- Purpose: bring current from a gold rail on a thin solar film, worn on an insect's abdomen, to a spot where a 0.2 mm wire can be soldered.
- Datum: a point on top of the conductive tape that covers the rail. x runs forwards, y down the flank, z out of the back.
- The rail reaches 2.63 mm behind the datum, 1.5 mm up the flank and 2.2 mm down it.
- An insulating cover lies on the part, with a 6.4 × 3.2 mm solder window. The window's plane starts at x = 0.44, z = 0.15 and climbs forwards at 26°. Its centre is 5.2 mm along that plane and 0.9 mm towards the spine, with its front end turned 23° towards the spine.
- Current: 18 mA, 23 mA shorted, at about 1 V.
- It rides on a moving animal, so it must be light and yielding.
- 20 a year.

At about 1 V every joint costs power, so I make foot, neck and solder land in one piece of copper foil. At 0.05 mm it bends with the animal, takes solder and still carries 18 mA with negligible loss. It is laser-cut flat and creased once. A gold flash keeps the contact face from tarnishing.

The foot is 2.6 × 2 mm, almost the full length of rail behind the datum, which gives 5.2 mm² on the conductive tape. It is narrower than the rail, with 0.5 mm to spare up the flank and 1.2 mm down it. Behind it only 0.03 mm is left, so its heel must be lined up with the rail's rear end as it is pressed on; any further back, it overhangs.

The crease turns the foil up by 26° on a 1 mm inside radius, twenty times its thickness, so it doesn't crack. Beyond it the neck widens into a 7 × 3.8 mm land, turned to match the window. That leaves 0.3 mm of foil under the cover on every side, so the window shows only foil even if the cover is laid slightly off.

The part in FreeCAD (millimetres):

```python
"""Cathode tab. Foot, neck and land in one foil. The foot lies face to face on the rail, through the contact tape."""

from math import cos, radians

import FreeCAD as App
import Part
from FreeCAD import Vector

LEFT, RIGHT = -1, 1
TAB_W = 2
TAB_T = 0.05
TAB_FOOT = 2.6
TAB_R = 1
TAB_LIFT, TAB_SLANT = {LEFT: 26, RIGHT: 36}, {LEFT: 0, RIGHT: 30}  # of the crease
LAND = (6.4, 3.2)
LAND_RIM = 0.3
LAND_SEATS = {LEFT: (5.2, -0.9, -23), RIGHT: (7.2, -3.8, -3)}  # on the blade: along, across, skew


def spot(frame, *point):
    return frame.multVec(Vector(*point))


def crease_ends(side):
    half = TAB_W / 2 / cos(radians(TAB_SLANT[side]))
    return [Vector(0, half, 0), Vector(0, -half, 0)]


def foot_outline(side):
    """The foot lies along the rail, whatever the crease's slant."""
    frame = App.Placement(Vector(0, 0, 0), App.Rotation(Vector(0, 0, 1), -TAB_SLANT[side]))
    heel = [spot(frame, -TAB_FOOT, y, 0) for y in (TAB_W / 2, -TAB_W / 2)]
    return [*crease_ends(side)[::-1], *heel]


def land_seat(side):
    x, y, skew = LAND_SEATS[side]
    return App.Placement(Vector(x, y, 0), App.Rotation(Vector(0, 0, 1), skew))


def blade_outline(side, along, across):
    """From the crease out round the land, that far beyond it."""
    x, y = LAND[0] / 2 + along, LAND[1] / 2 + across
    return [*crease_ends(side), *[spot(land_seat(side), *corner, 0) for corner in ((-x, -y), (x, -y), (x, y), (-x, y))]]


def tab_blade(side):
    """Where the tab's straight part starts, on its underside."""
    return App.Placement(Vector(0, 0, 0), App.Rotation(Vector(0, 1, 0), -TAB_LIFT[side]), Vector(0, 0, TAB_R + TAB_T))


def polygon_face(points):
    return Part.Face(Part.makePolygon([*points, points[0]]))


side = LEFT
lift = 0
thickness = TAB_T
rim = (LAND_RIM, LAND_RIM)

foot = polygon_face(foot_outline(side)).extrude(Vector(0, 0, thickness))
foot.translate(Vector(0, 0, lift))

half = crease_ends(side)[0].y
section = polygon_face([
    Vector(0, -half, lift),
    Vector(0, half, lift),
    Vector(0, half, lift + thickness),
    Vector(0, -half, lift + thickness),
])
bend = section.revolve(Vector(0, 0, TAB_R + TAB_T), Vector(0, -1, 0), TAB_LIFT[side])

blade = polygon_face(blade_outline(side, *rim)).extrude(Vector(0, 0, thickness))
blade.translate(Vector(0, 0, lift))
blade = blade.transformed(tab_blade(side).toMatrix())

creased = foot.multiFuse([bend, blade]).removeSplitter()

result = creased
Part.show(result)
```
